A spin coater's bowl sits in a cabinet whose left side, front and forward right side are one visible wall. Millimetres: x 0 is the right face, y 0 the front, z 0 the bench.
- Outside 342 wide and 326 deep, from z 25 up to a steel top frame at z 306.
- Right side: meets a steel bulkhead at y 130. A console stands against it and hides it from y 106 back. Behind y 12, base and gasket pass under it, up to z 36.2.
- Inside, base brackets 30 wide reach up to z 52: front x -315, -229, -35; left y 63, 163, 263; right y 113.
- M4 screws for the console: (y 13.2, z 120) and (y 119.2, z 268). For the rear panel: x -330, z 50, 160, 268.
- A 50 N push on the open lid puts 16 N m on the top frame.
- Acetone and PGMEA splashes.
- At most 2.5 kg; 120 a year.

One sheet with three bends makes the whole wall, so neither front corner has a weld. The only upright seam is at y 130, and the console covers it from 24 mm further forward.

The sheet is brushed 304, which stands the solvents and welds to the frame and bulkhead. At 1.2 mm it weighs about 818 × 281 × 1.2 × 7.9 × 10⁻⁶ = 2.2 kg. At 1.5 mm it would be 2.7 kg, over the limit. The push on the lid is a light load for it: 16 N m across 326 mm of depth is 49 N, up on one side and down on the other.

A 20 mm flange at the left rear takes the panel's screws. An M4 thread would get less than two turns in 1.2 mm, so the five screw places are 5.4 mm holes for clinch nuts. On the right, the lower edge is cut up to z 36.2 behind a 12 mm toe, to bear on the gasket. Skirt and rear flange have their edges broken by 0.2 mm, since hands meet them.

CAD program (build123d, mm):

```python
"""Cabinet wall. z 0 is its lower edge, 25 above the bench. The grommet and earth holes, and the panel holes at x -27 and -11, lie in the bulkhead and cut nothing here."""

from build123d import *

DOWN = (Align.CENTER, Align.CENTER, Align.MAX)
CORNER = (Align.MIN, Align.MIN, Align.MIN)
TO_RIGHT = Rot(0, 90, 0)
TO_REAR = Rot(-90, 0, 0)
CLEAR = {3: 3.4, 4: 4.5, 5: 5.5, 6: 6.6}  # ISO 273, medium
CLINCH = {3: (6.3, 1.5, 4.2), 4: (7.9, 2, 5.4)}  # self-clinching nuts: across, high, hole
GASKET_FITTED = 4.2
SHEET, BEND_R = 1.2, 4
SHEET_EDGE = 0.2
SKIRT_Z, DEPTH = 25, 326
CABINET_W, CABINET_TOP = 342, 309
RIM_T = 3
RIM_Z = CABINET_TOP - RIM_T
RETURN_W = 20
BULKHEAD_Y = 130  # the welded seam lies behind the console
NOSE_Y = 106
GROMMET_HOLE = 20
GROMMETS = [(292, 171, 0), (228, 72, 0), (304, 255, 90)]  # y, z and turn in the bulkhead, all in reach from the rear: motor, vacuum, lid switches
BASE_Z = 27
BASE_T = 5
BASE_TOP = BASE_Z + BASE_T
BULKHEAD_TOE = 12
TAB_HOLE = 12
CONSOLE_TIES = [(SHEET, 120), (NOSE_Y + SHEET, 268)]  # y and z where the console's hooks start; their screws sit TAB_HOLE further back
PANEL_SCREW_INSET = 12
PANEL_SPLIT_X = -19
PANEL_SCREW_Z = (50, 160, 268)
CABINET_PANEL_SCREWS = [(x, z) for x in (PANEL_SCREW_INSET - CABINET_W, PANEL_SPLIT_X - 8) for z in PANEL_SCREW_Z]
BULKHEAD_PANEL_SCREWS = [(PANEL_SPLIT_X + 8, z) for z in PANEL_SCREW_Z]
EARTH_AT = (150, 100)
CABINET_EARTH_Y = 305


def folded(plane, points, thickness, radii):
    """The section of a bent sheet: one face runs through the points, the metal lies on its left; radii are outside."""
    points = [Vector(p) for p in points]
    ways = [(b - a).normalized() for a, b in zip(points, points[1:])]
    lefts = [Vector(-way.Y, way.X) for way in ways]
    shifts = [lefts[0], *[(a + b) / (1 + a.dot(b)) for a, b in zip(lefts, lefts[1:])], lefts[-1]]
    backs = [p + shift * thickness for p, shift in zip(points, shifts)]
    with BuildSketch(plane) as section:
        Polygon(*points, *reversed(backs), align=None)
        for k, radius in enumerate(radii, 1):
            outer, inner = (points[k], backs[k]) if ways[k - 1].cross(ways[k]).Z > 0 else (backs[k], points[k])
            fillet(section.vertices().sort_by_distance(outer)[0], radius)
            fillet(section.vertices().sort_by_distance(inner)[0], radius - thickness)
    return section.sketch


def holes(places, diameter, depth):
    """Holes that run along -z of each place."""
    with Locations(*places):
        Cylinder(diameter / 2, depth, align=DOWN, mode=Mode.SUBTRACT)


def break_edges(sheet, thickness, size, free=lambda middle: True):
    """Bevels the free edges round both faces of a sheet; a size of 0 leaves them as cut. Holes for screws and clinch parts stay square."""
    normals = {}
    for face in sheet.faces():
        for edge in face.edges():
            normals.setdefault(edge, []).append(face.normal_at(edge @ 0.5))
    square = [edge for edge, sides in normals.items() if sides[0].get_angle(sides[-1]) > 45 and abs(edge.length - thickness) > 1e-3]
    if size:
        chamfer([edge for edge in square if free(edge @ 0.5) and not (edge.is_closed and 2 * edge.radius < CLEAR[6])], size)


def block(low, high, mode=Mode.ADD):
    """A box between two corners."""
    with Locations(low):
        Box(*[b - a for a, b in zip(low, high)], align=CORNER, mode=mode)


def at_rear(spots, y):
    return [Pos(x, y, z) * TO_REAR for x, z in spots]


TIES = [Plane((0, y, z), x_dir=(0, 1, 0), z_dir=(1, 0, 0)).location for y, z in CONSOLE_TIES]
GROMMET_PLACES = [Pos(0, y, z) * TO_RIGHT * Rot(0, 0, turn) for y, z, turn in GROMMETS]
CABINET_EARTH = Pos(0, CABINET_EARTH_Y, EARTH_AT[1]) * TO_RIGHT
edge = SHEET_EDGE
plan = [(RETURN_W - CABINET_W, DEPTH), (-CABINET_W, DEPTH), (-CABINET_W, 0), (0, 0), (0, BULKHEAD_Y)]
edge = edge

with BuildPart() as wall:
    extrude(folded(Plane.XY, plan, SHEET, [BEND_R] * (len(plan) - 2)), RIM_Z - SKIRT_Z)
    block((-SHEET, BULKHEAD_TOE, 0), (0, DEPTH - BULKHEAD_TOE, BASE_TOP + GASKET_FITTED - SKIRT_Z), Mode.SUBTRACT)  # base and gasket pass under the right side
    holes([Pos(0, 0, -SKIRT_Z) * place for place in GROMMET_PLACES], GROMMET_HOLE, SHEET)
    holes([Pos(0, 0, -SKIRT_Z) * tie * Pos(TAB_HOLE, 0, 0) for tie in TIES], CLINCH[4][2], SHEET)
    holes([Pos(0, 0, -SKIRT_Z) * CABINET_EARTH], 4, SHEET)
    holes(at_rear([(x, z - SKIRT_Z) for x, z in CABINET_PANEL_SCREWS + BULKHEAD_PANEL_SCREWS], DEPTH), CLINCH[4][2], SHEET)
    break_edges(wall, SHEET, edge, lambda middle: middle.Z < SHEET or middle.Y > DEPTH - BEND_R and middle.Z < RIM_Z - SKIRT_Z - SHEET)  # skirt and rear flange

result = wall.part
```
